The control box that rides on a take-out robot is open at the top, and it needs a lid that a technician can lift off. The box's rim measures 250 x 304 mm outside. The back wall, on one of the short sides, stops 15 mm below the rim. M4 nuts sit in its two long sides, 9 mm below the rim and 100 mm to each side of the middle.

Inside, cables arch up to 50 mm above the rim near the middle. The lid must keep dripping oil off the electrics, in a hall at up to about 45 °C, and it shakes with the carriage at up to about 9 m/s², in an emergency stop. It carries no other load. We need 300 a year, and no injection mould is available for it.

Three hundred a year without an injection mould points to vacuum forming: one raised tool, a trimmed edge and four drilled holes. The material is ABS with a nominal 2 mm wall. Plain ABS burns readily, and this lid closes a box of mains electrics, so the sheet is a flame-retardant grade, UL 94 V-0. The grade is one that has this rating at 1.5 mm, because the wall draws thinner than 2 mm in places. The rating doesn't hold for a thinner wall, so the sheet must start thick enough to leave 1.5 mm everywhere, corners included.

The skirt laps 18 mm down over the rim, so drips fall outside the box. At the back, where the wall is lower, it laps that wall by only 3 mm, which still leads drips outside. It flares by 3 degrees to let the lid off the tool, and has 0.5 mm of play per side at the rim. A formed lid scatters by about 0.5 mm either way over 250 mm, which is 0.25 mm per side, and the box's paint takes up to 0.1 mm per side, so at worst 0.15 mm is left. With only 0.1 mm of play, such a lid would be 0.25 mm too tight per side and ride up about 5 mm on its flare. Its skirt would then end about 2 mm above the back wall, where oil can get in, and its holes would miss the nuts.

The lid's sides turn inward 1 mm below the rim, so that they rest on it and the lid doesn't sink by its play. The tightest lid sits about 0.7 mm high, and still laps the back wall by 2.3 mm. The scatter alone moves a lid up or down by about 0.5 mm, and the holes leave only 0.25 mm round a screw, so they are drilled with the lid seated on a jig that copies the rim. Four M4 screws go in from the sides, where they leave no holes in the roof.

The roof rises 80 mm, and its sides lean in by about 36 mm. That sheds liquid and helps the sheet draw evenly. A trough 84 mm wide and 4 mm deep runs along the roof, because a large flat panel this thin would drum as the carriage moves. Under the trough there is still 74 mm above the rim, against the 50 mm that the cables need.

The part in build123d (millimetres):

```python
"""Box lid, vacuum-formed from flame-retardant ABS, UL 94 V-0."""

import math
from collections import defaultdict
from build123d import *

X, Y, Z = Vector(1, 0, 0), Vector(0, 1, 0), Vector(0, 0, 1)  # across the box, along it, up
CUT = Mode.SUBTRACT
PITCH = {3: 0.5, 4: 0.7, 5: 0.8, 6: 1, 8: 1.25, 10: 1.5, 12: 1.75}
CLEARANCE = {3: 3.4, 4: 4.5, 5: 5.5, 6: 6.6, 8: 9, 10: 11}
COUNTERBORE = {5: 10, 6: 11, 8: 14}
CLINCH_HOLE = 5.4
BLOCK_25_H = 36
SHEET = 2
PEDESTAL_H = 365
BEAM_H = 150
BEAM = Pos(0, 0, PEDESTAL_H + BEAM_H)
SEAT_DEPTH = 0.5
DECK_T = 25
CARRIAGE = BEAM * Pos(0, 0, BLOCK_25_H + DECK_T - SEAT_DEPTH)
CARRIER_T = 12
BOX_W = 250
BOX_L = 304
BOX_H = 272
BOX = CARRIAGE * Pos(130, 327, CARRIER_T)
LID_LAP, LID_H, LID_TAPER, LID_WALL, LID_DRAFT = 18, 80, 36, 2, 3
LID_PLAY, LID_BEND = 0.5, 1  # play per side at the rim, and how far below it the sides turn inward, so that they rest on it
LID_TROUGH = (84, 56, 4)  # along its roof: width at the top and at the floor, depth


def at(point, up=Z, along=None):
    """A place whose z points up and whose x points along."""
    return Plane(origin=point, x_dir=along, z_dir=up).location


def about(size, middle=0):
    return middle - size / 2, middle + size / 2


BOX_PANELS = [BOX, BOX * Rot(0, 0, 180)]
SCREW_PLACES, NUT_PLACES = defaultdict(list), defaultdict(list)


def numbered(register, piece, places):
    register[piece] += places
    return [f"{piece}-{len(register[piece]) - k}" for k in reversed(range(len(places)))]


class Screws:
    """Like screws that do one job: what they clamp (grip), the way their heads point, and where these bear on each datum."""

    def __init__(self, kind, d, length, grip, out, points, *datums, nut=None):
        self.d, self.length, self.grip, self.nut = d, length, grip, nut
        self.places = [datum * at(point, out) for datum in datums for point in points]
        self.names = numbered(SCREW_PLACES, f"{kind} screw M{d}x{length}", self.places)
        self.nuts = numbered(NUT_PLACES, f"{nut} nut M{d}", [place * at((0, 0, -grip), -Z) for place in self.places]) if nut else []

    def bore(self, datum, d, start, end):
        with Locations(*(datum.inverse() * place * Pos(0, 0, -(start + end) / 2) for place in self.places)):
            Cylinder(d / 2, end - start, mode=CUT)

    def clear(self, datum, sunk=0):
        """Clearance holes, counterbored where the heads are sunk."""
        self.bore(datum, CLEARANCE[self.d], 0, self.grip)
        if sunk:
            self.bore(datum, COUNTERBORE[self.d], -sunk, 0)

    def clinch(self, datum):
        self.bore(datum, CLINCH_HOLE, self.grip - SHEET, self.grip)

    def tap(self, datum, through=0, adjust=0):
        """Tapped holes: through a wall of that thickness, or blind with room under the screw, for its adjustment, and under the tap."""
        pitch = PITCH[self.d]
        end = self.grip + through if through else math.ceil(self.length + adjust + 2 * pitch)
        self.bore(datum, self.d, self.grip, end)
        if not through:
            self.bore(datum, round(self.d - pitch, 1), end, math.ceil(end + 2 * pitch))


LID_SEAT = LID_WALL + LID_PLAY + 0.8
LID_SCREWS = Screws("Button", 4, 8, LID_SEAT + SHEET, X, [(BOX_W / 2 + LID_SEAT, y, BOX_H - LID_LAP / 2) for y in (-100, 100)], *BOX_PANELS, nut="Clinch")


def plane(axis, where):
    """The sketch plane across an axis: (y, z) across X, (x, z) across Y, (x, y) across Z."""
    return Plane.YZ.offset(where) if axis is X else Plane.XZ.offset(-where) if axis is Y else Plane.XY.offset(where)


def outline(*corners):
    """A face from its corners: (u, v), or (u, v, radius)."""
    face = Face(Wire.make_polygon([corner[:2] for corner in corners]))
    for u, v, radius in (corner for corner in corners if len(corner) > 2):
        face = face.fillet_2d(radius, [face.vertices().sort_by_distance((u, v, 0))[0]])
    return face if face.normal_at().Z > 0 else -face


def prism(face, axis, span, mode=Mode.ADD):
    extrude(plane(axis, span[0]) * face, amount=span[1] - span[0], dir=axis, mode=mode)


def lid_body(wall, skirt=LID_LAP):
    """The lid's inside (wall 0) or outside: a drafted skirt that sits on the box's rim, and a hipped roof with a trough."""
    flare = (skirt - LID_BEND) * math.tan(math.radians(LID_DRAFT))
    (wide, narrow, depth), roof = LID_TROUGH, LID_H - LID_WALL + wall
    with BuildPart() as body:
        for z, grow, r in ((-skirt, flare + LID_PLAY, 4), (wall * 0.25 - LID_BEND, LID_PLAY, 4), (roof, -LID_TAPER - wall * 0.35, 14)):
            with BuildSketch(plane(Z, z)):
                RectangleRounded(BOX_W + 2 * (grow + wall), BOX_L + 2 * (grow + wall), r + wall)
        loft(ruled=True)
        side = [(narrow / 2, roof - depth, 20 - wall), (wide - narrow / 2, roof + depth)]
        prism(outline(*side, *((-x, *rest) for x, *rest in reversed(side))), Y, about(BOX_L), CUT)
        top = body.edges().filter_by_position(Axis.Z, roof - depth - 1, roof + 1)
        fillet([edge for edge in top if abs(edge.center().X) > wide / 2 + 1 or edge.length < wide], 8 + wall)  # the rim, not the trough's lips
    return body.part


with BuildPart() as lid:
    add(lid_body(LID_WALL))
    add(lid_body(0), mode=CUT)
    LID_SCREWS.bore(BOX * Pos(0, 0, BOX_H), CLEARANCE[4], -1, LID_SEAT + 1)  # drilled on a jig that copies the rim

result = lid.part
```
